- Opens and shuts a transformer's oil drain by hand, with a key for a 12 mm square and up to 5 Nm.
- Datum: the valve seat, which is the edge of a 14 mm bore; z outward along the axis.
- The housing, of brass, has a 17 mm chamber from z 0 to 38 and an M20 x 1.5 thread from z 44 to 66.
- The side outlet opens into the chamber from z 1.75 to 18.25.
- An O-ring, 14 x 1.8 mm, must keep oil from the thread in every position.
- An M4 screw at z 42.5 reaches in to 6 mm from the axis. It must stop the spindle after 12 mm of opening, so that it can't be unscrewed into the oil stream.
- A cap covers the end: 34 mm inside, floor at z 77.6.
- Mineral oil, 34 kPa at most; outdoors, -25 to +40 °C.
- 500 a year.

One turned piece does the sealing, guiding and stopping. I take brass C360: it does not rust in the thread and is quick to turn. Only the key's square is milled.

**Seat.** A 45° cone shuts on the edge of the 14 mm bore. This is a narrow line contact, so a small hand torque closes it.

**Plug.** At 16.9 mm it slides in the 17 mm chamber. The O-ring's groove is 14 mm in diameter, which leaves 1.5 mm for the 1.8 mm cord, a 17% squeeze. The ring sits at z 23 when shut and z 35 when open, always between outlet and thread.

**Stop.** Behind the plug the stem narrows to 10 mm and passes the screw with 1 mm to spare. After 12 mm, eight turns, the plug's back meets the screw. Some 7 mm of thread still hold then.

**Strength.** Even with all 5 Nm in the stem, the shear is 16 x 5,000 / (3.14 x 10³) = 25 MPa.

The square ends at z 75, 2.6 mm short of the cap's floor.

The part in OpenSCAD (millimetres):

```openscad
// Drain spindle. The cone shuts on the edge of the bore; the square takes the key; the plug's back meets the stop screw when it is wide open.
// Drawn shut, z outward. The valve seat, the brief's datum, is at z = 6 here, so heights are 6 mm more than in the brief.

$fn = 96;
eps = 0.01;

DRAIN_SPINDLE_THREAD_D = 20;
DRAIN_SEAT = 6;
DRAIN_CHAMBER = 50;
DRAIN_L = 72;
DRAIN_BORE = 14;
DRAIN_PLUG_D = 17;
DRAIN_RING_BORE = 14;
DRAIN_RING_Z = 29;
DRAIN_SQUARE = 12;
DRAIN_SQUARE_D = 16;
DRAIN_SQUARE_H = 8;
DRAIN_STOP_THREAD_D = 4;
DRAIN_STOP_Z = 48.5;
DRAIN_STROKE = 12;
DRAIN_STEM_D = 10;
DRAIN_COLLAR_Z = DRAIN_STOP_Z - DRAIN_STOP_THREAD_D / 2 - DRAIN_STROKE;
O_GROOVE_W = 2.4;

// A body of revolution about z from its (r, z) half section.
module turned(profile) {
    rotate_extrude() polygon(profile);
}

module ring(outside, bore, height) {
    linear_extrude(height) difference() {
        circle(d = outside);
        circle(d = bore);
    }
}

plug = DRAIN_PLUG_D / 2 - 0.05;
seat = DRAIN_BORE / 2;
thread = DRAIN_SPINDLE_THREAD_D / 2;
neck = DRAIN_L + 1;

difference() {
    union() {
        turned([
            [0, DRAIN_SEAT - 2],
            [seat - 2, DRAIN_SEAT - 2],
            [plug, DRAIN_SEAT + plug - seat],
            [plug, DRAIN_COLLAR_Z],
            [DRAIN_STEM_D / 2, DRAIN_COLLAR_Z],
            [DRAIN_STEM_D / 2, DRAIN_CHAMBER + 2],
            [thread - 1, DRAIN_CHAMBER + 2],
            [thread, DRAIN_CHAMBER + 3],
            [thread, neck - 1],
            [thread - 1, neck],
            [0, neck]
        ]);
        translate([0, 0, neck - eps])
            linear_extrude(DRAIN_SQUARE_H + eps) intersection() {
                square(DRAIN_SQUARE, center = true);
                circle(d = DRAIN_SQUARE_D);
            }
    }
    translate([0, 0, DRAIN_RING_Z - O_GROOVE_W / 2])
        ring(DRAIN_PLUG_D, DRAIN_RING_BORE, O_GROOVE_W);
}
```
